In the tool frame of a manipulator, an upper post hangs from the arm and a lower post carries the fork. The lower post is set back so that the load comes under the arm. I need the piece that joins them.

Both posts are vertical 50 mm square tubes with a 4 mm wall. Their axes are 260 mm apart, and they overlap in height by 64 mm. The joining piece must fit between their facing walls, within that overlap, and be welded to both.

Fork and 25 kg payload put about 0.16 kN m of bending into it at the lower post. The operator also pushes and twists the frame by hand, so it should feel stiff. The frame is painted and used indoors; 300 a year.

With the posts' axes 260 mm apart and 25 mm taken by each half post, the clear length is 210 mm. That is a plain square cut at both ends.

I use the posts' own section, 50 × 50 × 4 mm S235 box. Its side walls then line up with the posts' side walls, so the forces pass from wall to wall. It fits in the 64 mm overlap and leaves room for a weld above and below. Bending stress is only 0.16 kN m / 9,800 mm³ = 16 MPa. The closed section is there for stiffness against the operator's twisting.

Both ends are closed by the posts when the frame is welded. A 5 mm hole in one side, 40 mm from the end, lets the hot air out, which would otherwise blow through the last bit of weld. The piece is sawn, drilled and painted with the frame.

The model, in CadQuery:

```python
"""Beam, drawn standing on end: z runs along it from the lower post's wall to the upper post's, and -y faces down in the frame."""

import cadquery as cq

POST_W = 50
POST_WALL = 4
POST_R = 6
POST_X = -260


def box_section(w, h, wall, r, length):
    outer = cq.Workplane("XY").rect(w, h).extrude(length).edges("|Z").fillet(r)
    inner = cq.Workplane("XY").rect(w - 2 * wall, h - 2 * wall).extrude(length).edges("|Z").fillet(r - wall)
    return outer.cut(inner)


BEAM_L = -POST_X - POST_W

vent = cq.Workplane("XZ", origin=(0, -POST_W / 2, 40)).circle(5 / 2).extrude(-POST_WALL)

result = box_section(POST_W, POST_W, POST_WALL, POST_R, BEAM_L).cut(vent)
```
